A cable chain stands upright from a post on a moving slide and sways when the machine turns corners. This piece must limit that at the chain's foot, and hold a sheet guard.

Datum: the chain's centre line where it passes the post's top face; y toward the post, in mm.
- Chain: 75 wide in x, 36 deep in y. It must never rub at rest; allow it about 5 each way.
- Flush hose: 4 in diameter, tied to the outside of the chain with its centre at x = 40, y = 0. It passes the post's top with the chain, and must not be pinched.
- Post: top face 60 wide, from y = 18 to 82, with two M5 threads at x = ±18, y = 45.
- Guard: a three-sided sheet, open toward the post, 110 wide inside and reaching to y = -30. It is held by two M4 screws a side, driven from outside at y = 32 and 52.
- Sideways push from the chain: up to 50 N.
- Oil mist and occasional solvent; 60 a year.

The answer is a flat frame that lies on the post and surrounds the chain. Its window is 85 x 46 mm, which is 5 mm clear of the chain on every side: free at rest, caught when it sways.

One side has a notch for the flush hose. The hose reaches x = 42, so a plain side, at 42.5, would let the chain pinch it against the frame after 0.5 mm of sway. The notch is 20 mm wide, centred on y = 0, and 5.5 mm deep, out to x = 48, with corners of 7 mm radius. After 5 mm of sway the chain lands on the frame beside the notch with the hose, then at x = 47, still 1 mm clear, and 7 mm of wall is left, as at the front.

The outside is 110 x 90 mm, so the guard's sides lie flat against it. That leaves 12.5 mm at the sides, 7 mm at the front and 37 mm at the back. The wide back takes the two M5 screws into the post, and its ends take the guard's M4 threads, 12 mm deep.

Those edge threads set the thickness at 14 mm, with 5 mm of metal above and below each one. The front bar and the wall at the notch are the weakest parts. 50 N at the middle of the bar's 85 mm gives about 9 MPa; 50 N on the side, 20 mm ahead of the thin wall, gives about 9 MPa there too, even without the bar's help.

It is milled from 6061-T6 in three set-ups, since both ends are tapped. The window's corners have a 7 mm radius for an ordinary cutter.

The model, in FreeCAD:

```python
"""Chain yoke."""

import FreeCAD as App
import Part
from FreeCAD import Vector

X, Z = Vector(1, 0, 0), Vector(0, 0, 1)
SIDES = (-1, 1)
CLEAR = {3: 3.4, 4: 4.5, 5: 5.5, 6: 6.6, 8: 9}
CHAIN_W = 75
CHAIN_H = 36
YOKE_W = 110
YOKE_T = 14
YOKE_Y = (-30, 60)
YOKE_HOLE = (18, 45)
GUARD_HOLES = (32, 52)
HOSE_NOTCH = (48, 20)  # how far out it reaches, and its width


def span(size, middle=0):
    return middle - size / 2, middle + size / 2


def holes(points, way, d, depth):
    return [Part.makeCylinder(d / 2, depth, Vector(*p), way) for p in points]


def oblong(u, v, height, radius):
    """A block standing on z = 0, with its upright edges rounded."""
    block = Part.makeBox(u[1] - u[0], v[1] - v[0], height, Vector(u[0], v[0], 0))
    upright = [e for e in block.Edges if abs(e.Vertexes[0].Z - e.Vertexes[1].Z) > 1e-4]
    return block.makeFillet(radius, upright)


piece = oblong(span(YOKE_W), YOKE_Y, YOKE_T, 2)
piece = piece.cut(oblong(span(CHAIN_W + 10), span(CHAIN_H + 10), YOKE_T, 7))
piece = piece.cut(oblong((0, HOSE_NOTCH[0]), span(HOSE_NOTCH[1]), YOKE_T, 7))  # room for the flush hose when the chain sways
piece = piece.cut(holes([(s * YOKE_HOLE[0], YOKE_HOLE[1], 0) for s in SIDES], Z, CLEAR[5], YOKE_T))
for s in SIDES:
    piece = piece.cut(holes([(s * YOKE_W / 2, y, YOKE_T / 2) for y in GUARD_HOLES], X * -s, 4, 12))

result = piece
Part.show(result)
```
